A battery lies in a sheet-metal tray that stands upright on a flat back panel. The tray has side walls but no rear, top or bottom skin. A removable lid must supply these, to IP54. Depths are measured back from the panel, widths from the middle (left negative).

- Tray: 199 mm over its side walls, 162 mm high over its top and bottom lips. The side walls are 158 mm high and reach to depth 78.5. M4 nuts in the lips, 45 mm either side at depth 26; their screws have sealing washers.
- Foam tape, 3 mm thick, seals against the panel and round the side walls' edges. It should be squeezed to 2 mm.
- In the top: a sealed rocker switch, cut-out 22 wide x 28.5 mm, at -75, depth 44; a charge display with a panel gasket, 43 x 10 mm, at -12, depth 45, with M2.5 screws 51 mm apart.
- Track rails pass on both sides, 231 mm apart.
- Knocks from boots and crates. 300 a year.

The tray closes the two sides, so the lid can be a U with two bends and open ends. I use 1.5 mm DC01, laser-cut, folded and powder-coated. It is cheap, bends cleanly and stands knocks.

Inside it is 162 mm high at the rear wall, the same as the tray over its lips. Parallel flanges would leave no play, and the paint on both takes up some 0.3 mm more, so the lid would jam or scrape. So I fold both bends 0.6 degrees open. Each flange then stands out by 0.8 mm at its edge and by 0.56 mm at the tray's nuts, which leaves 0.8 mm of play there after the paint. The screws draw the flanges back onto the lips, and the tape above and below the side walls is squeezed to about 2 mm all along. A lid 1 mm higher throughout would slide on too, but would leave the tape 2.5 mm at the rear. Screwed down, the outside is 165 mm. It is 200 mm wide, half a millimetre past each side wall, and stays 15 mm clear of the rails.

The flanges are 80 mm deep and end 2 mm short of the panel. The rear wall's inner face lies 2 mm behind the side walls' edges. Both gaps squeeze the 3 mm tape by a third.

Four 4.5 mm holes, two above and two below, meet the tray's nuts. The display's window is 43.5 x 10.5 mm, which leaves a quarter of a millimetre all round, with 2.9 mm holes for its screws.

The model, in CadQuery:

```python
"""Battery cover. Its origin lies in the middle of the lower rear edge."""

import math
import cadquery as cq

SIDES = (1, -1)
CLEAR = {2.5: 2.9, 3: 3.4, 4: 4.5, 5: 5.5, 6: 6.6, 8: 9, 10: 11}  # clearance holes, ISO 273 medium
WELD_NUT = (10, 5, 8)  # DIN 929 M6: across flats, height, pilot
TAPE_GAP = 2
TUBE_D = 40
REAR_Y = 5
FRONT_Y = REAR_Y + TUBE_D
BOX_T = 1.5
BOX_R = 1.5
ROCKER_CUT = (28.5, 22)
BATTERY_W, BATTERY_Y, BATTERY_Z0, BATTERY_Z1 = 200, -44, 597, 762
FLARE = 0.8  # how far each flange stands out at its edge, until the screws draw it onto the tray's lip
HANGER_T = 2
HANGER_Y = FRONT_Y - WELD_NUT[1]
TRAY_Y = HANGER_Y - HANGER_T
LIP_SCREW_X = 45
LIP_SCREW_Y = 12
MAIN_SWITCH_AT, DISPLAY_AT, DISPLAY, DISPLAY_SCREWS = (-75, -6), (-12, -7), (43, 10), 51

BATTERY_H = BATTERY_Z1 - BATTERY_Z0
BATTERY_D = TRAY_Y - BATTERY_Y

reach = BATTERY_D - TAPE_GAP
through = BOX_T + FLARE  # cuts this deep pass right through the sloping flanges
slope = math.atan2(FLARE, reach)

# inner corner and inner edge of the lower flange
corner_z = BOX_T / math.cos(slope) - BOX_T * math.tan(slope)
edge_y = reach + BOX_T * math.sin(slope)
edge_z = BOX_T * math.cos(slope) - FLARE

cover = (
    cq.Workplane("YZ")
    .polyline([
        (reach, BATTERY_H + FLARE),
        (0, BATTERY_H),
        (0, 0),
        (reach, -FLARE),
        (edge_y, edge_z),
        (BOX_T, corner_z),
        (BOX_T, BATTERY_H - corner_z),
        (edge_y, BATTERY_H - edge_z),
    ])
    .close()
    .extrude(BATTERY_W / 2, both=True)
)
cover = cover.edges("|X").edges(">>Y[1]").fillet(BOX_R)
cover = cover.edges("|X").edges("<Y").fillet(BOX_R + BOX_T)

on_top = cq.Workplane("XY", origin=(0, -BATTERY_Y, BATTERY_H + FLARE))
lip_screws = (
    on_top.pushPoints([(s * LIP_SCREW_X, LIP_SCREW_Y) for s in SIDES])
    .circle(CLEAR[4] / 2)
    .extrude(-(BATTERY_H + 2 * FLARE))
)
main_switch = on_top.center(*MAIN_SWITCH_AT).rect(ROCKER_CUT[1], ROCKER_CUT[0]).extrude(-through)
display = on_top.center(*DISPLAY_AT).rect(DISPLAY[0] + 0.5, DISPLAY[1] + 0.5).extrude(-through)
display_screws = (
    on_top.center(*DISPLAY_AT)
    .rarray(DISPLAY_SCREWS, 1, 2, 1)
    .circle(CLEAR[2.5] / 2)
    .extrude(-through)
)

result = cover.cut(lip_screws).cut(main_switch).cut(display).cut(display_screws)
```
